We need the joint between a lifting column's outer tube and the base plate under it. The tube is 250 mm square with a 6 mm wall. The base plate is 400 mm square, and eight M16 bolts pass through it at x = ±55 and ±165, y = ±172 from the column's axis. Two 12 mm guide dowels stand at (110, 172) and (-110, -172).

An inner tube, 217 mm square, slides inside. At the bottom of its travel it comes down to 6 mm above the base plate, and stop blocks on its sides, reaching 116.5 mm from the axis, come down to 8 mm above it. The tube's lower end may stand up to 15 mm over the base plate.

Worst moment at the foot: 1.4 kN m, from an off-centre load and a person pushing at the top. If the drive runs into its upper stops, it pulls the tube up with as much as 32 kN. Indoors, dry; twelve a year.

A square frame of 12 mm S235 plate, laser-cut to the base plate's 400 mm outline, carries the tube on its upper face. The tube is welded on, and the bolt holes are drilled afterwards, so weld pull can't shift them.

The opening is 239 mm square, 0.5 mm a side wider than the tube's bore. It can't be left closed, because the sliding tube and its stop blocks dip below the flange's top. The blocks pass with 3 mm to spare.

The bolts stand 47 mm outside the tube's wall, which leaves 35 mm between wall and screw heads for weld and tool. The moment puts 1,400 / 0.344 = 4.1 kN on one row of four bolts, and the drive's pull another 16 kN. At 47 mm, 20 kN bends the 400 mm edge with about 100 MPa, so 12 mm is enough. The dowel holes are 13 mm, since the dowels only guide.

The part in CadQuery (millimetres):

```python
"""Column flange."""

import cadquery as cq

LEDGE_TOP = 135
FOOT, FLANGE = (400, 20), 12
FOOT_TOP = LEDGE_TOP + FOOT[1]
FOOT_BOLTS_X, FOOT_BOLT_Y, FOOT_DOWEL_X, FOOT_DOWEL_HOLE = (-165, -55, 55, 165), 172, 110, 13  # the dowels only lead the column onto its bolt holes
OUTER_TUBE = (250, FOOT_TOP + FLANGE, 858, 6)  # across, from, to, wall
CLEAR = {3: 3.4, 4: 4.5, 5: 5.5, 6: 6.6, 8: 9, 10: 11, 12: 13.5, 16: 17.5}  # clearance holes, ISO 273


def slab(w, h, r, depth):
    """A plate with round corners, standing on the XY plane."""
    return cq.Workplane("XY").rect(w, h).extrude(depth).edges("|Z").fillet(r)


FOOT_BOLTS = [(x, y) for x in FOOT_BOLTS_X for y in (-FOOT_BOLT_Y, FOOT_BOLT_Y)]
FOOT_DOWELS = [(FOOT_DOWEL_X, FOOT_BOLT_Y), (-FOOT_DOWEL_X, -FOOT_BOLT_Y)]


def inner_face(member):
    return member[0] / 2 - member[3]


opening = 2 * inner_face(OUTER_TUBE) + 1

flange = (
    slab(FOOT[0], FOOT[0], 15, FLANGE)
    .cut(slab(opening, opening, OUTER_TUBE[3], FLANGE))
    .faces(">Z")
    .workplane(origin=(0, 0, FLANGE))
    .pushPoints(FOOT_BOLTS)
    .hole(CLEAR[16])
    .pushPoints(FOOT_DOWELS)
    .hole(FOOT_DOWEL_HOLE)
)

result = flange
```
